- Two of these hold down the removable upper block of a pump head; 6,000 a year.
- Each stands square on a plastic base's flat face, which is the datum. The base can give a hole up to 14 mm deep.
- A lever's cam, its seat rounded to fit a diameter of 6 mm, pulls on it sideways, from 2 mm in front of the face outward. Worst case: 100 N on one pin, while the other lever is still open.
- A steel plate 1.5 mm thick slides up and down past it, 0.3 to 1.8 mm in front of the face, in a slot 4.6 mm wide. The pin must keep this plate from tipping forward.
- A tube of up to 11.1 mm diameter, centred 12 mm in front of the face, is laid down past the pin and must not catch on it.
- Wet with water and 70% ethanol at times.

The tube sets the length: its near side is 12 − 5.55 = 6.45 in front of the face, so the pin ends at 6. That leaves 4 mm of head for the cam.

The plate needs a neck. From 0 to 2 the pin is turned down to 4, which runs in the 4.6 slot with 0.3 a side, and the head of 6, which fits the cam's seat, stops the plate from tipping.

The neck is also the weakest section. With 100 N at the middle of the head, 4 from the face, it sees 400 N mm / 6.3 mm³ = 64 MPa, which stainless 303 carries easily. The same steel resists the wet and turns well from bar, neck included.

Behind the face the full 6 mm diameter continues for 13, to be pressed into the plastic. Both ends have a 0.3 chamfer; the rear one leads the pin into its hole.

CAD program (FreeCAD, mm):

```python
"""Catch pin. z = 0 is the base's face. The steel plate runs in its neck, and the lever's cam bears on the side of its head"""

import FreeCAD as App
import Part
from FreeCAD import Vector

SEAT_LEAD = 0.3
CATCH_D = 6
CATCH_GRIP = 13
NECK = (4, 2)
CATCH_OUT = 6


def ring(bore, outside, length):
    return Part.makeCylinder(outside / 2, length).cut(Part.makeCylinder(bore / 2, length))


pin = Part.makeCylinder(CATCH_D / 2, CATCH_GRIP + CATCH_OUT, Vector(0, 0, -CATCH_GRIP))
pin = pin.makeChamfer(SEAT_LEAD, [e for e in pin.Edges if isinstance(e.Curve, Part.Circle)])
pin = pin.cut(ring(NECK[0], CATCH_D, NECK[1]))

result = pin
Part.show(result)
```
